On a crop-spraying drone, the battery plugs down onto a socket that rises through the rear cover. Please design what keeps water out of the gap between the two.

Take the cover's top face and the socket's centre as datum. The socket body is 39 x 109 mm with 4 mm corners, and it continues 20.5 mm above the cover. The opening round it is 42 x 112 mm with 5.5 mm corners, in a wall 2.5 mm thick. That leaves 1.5 mm all round. The underside of the battery's nose, over the socket, stops 22 mm above the cover.

Socket and cover don't move against each other in use. At each battery change a latch slides 4 mm out of one long side of the socket, 4 mm above the cover. The cover comes off for service and the seal should come off with it. It sees sun, dust, crop chemicals and a hose every evening. We build 2,000 aircraft a year with one each.

A soft collar can fill the gap and follow small errors in where socket and cover end up. I make it in silicone, which stays elastic in sun and heat, and compression mould it as one closed ring with no joint to leak.

Its wall is 1.9 mm thick for a 1.5 mm gap, so it is squeezed by about a fifth. It presses on the socket and on the edge of the opening together. The skirt goes 3 mm down, just through the 2.5 mm wall.

A flange 1.5 mm high overlaps the cover by 2 mm on every side. It stays 2.5 mm below the latch. It stops the collar from being pushed through and covers the edge of the opening. Slight tapers on skirt and bore help it leave the mould and enter the gap.

Nothing under the wall holds the collar in the cover. With 1.9 mm of wall in a 1.5 mm gap, the bore stands 0.4 mm inside the socket's outline on every side. When the cover goes back on, the socket would push a loose collar up and out. So bond the flange to the cover all round, before the cover is first fitted. Use a neutral-cure silicone adhesive, as other glues hardly hold on silicone, with the primer that its maker names for the cover's plastic. While it cures, a block of the socket's size, pushed into the bore from above, keeps the long sides straight. The collar then comes off and goes back on with the cover; a worn one is cut away and a new one bonded in.

The lowest 1 mm of the bore flares until it is about 0.4 mm wider than the socket on every side, so the socket's edge enters the bore and doesn't catch the skirt. Above the flare, 2 mm of the skirt keeps its full squeeze. Each time the cover goes back on, take the battery out, wet the bore with soapy water and lower the cover straight down over the socket.

CAD program (FreeCAD, mm):

```python
"""Socket seal. A collar between the battery socket and the rear cover; its flange is bonded to the deck."""

import math

import FreeCAD as App
import Part
from FreeCAD import Vector

DRAFT = 1.0
DOCK_BODY, DOCK_GAP, DOCK_SEAL = (39, 109), 1.5, 1.9  # gap to cover and battery; the seal's free thickness


def dock_outline(wider, z):
    x, y = (size / 2 + wider for size in DOCK_BODY)
    radius = 4 + wider
    x, y = x - radius, y - radius
    corners = [
        Part.makeCircle(radius, Vector(cx, cy, z), Vector(0, 0, 1), angle, angle + 90)
        for cx, cy, angle in [(x, y, 0), (-x, y, 90), (-x, -y, 180), (x, -y, 270)]
    ]
    edges = []
    for corner, following in zip(corners, corners[1:] + corners[:1]):
        edges += [corner, Part.makeLine(corner.Vertexes[-1].Point, following.Vertexes[0].Point)]
    return Part.Wire(edges)


def prism(wider, start, end, taper):
    """A solid on the dock's outline between two heights; it narrows toward the end."""
    narrower = wider - abs(end - start) * math.tan(math.radians(taper))
    return Part.makeLoft([dock_outline(wider, start), dock_outline(narrower, end)], True, True)


part = prism(DOCK_GAP + 2, 0, 1.5, taper=2)
part = part.fuse(prism(DOCK_GAP + 0.2, 0, -3, taper=DRAFT)).removeSplitter()
part = part.cut(prism(DOCK_GAP + 0.2 - DOCK_SEAL, -3, 1.5, taper=0.6))
part = part.cut(prism(0.6, -3, -2, taper=40))  # leads the socket in when the cover is lowered

result = part.removeSplitter()
Part.show(result)
```
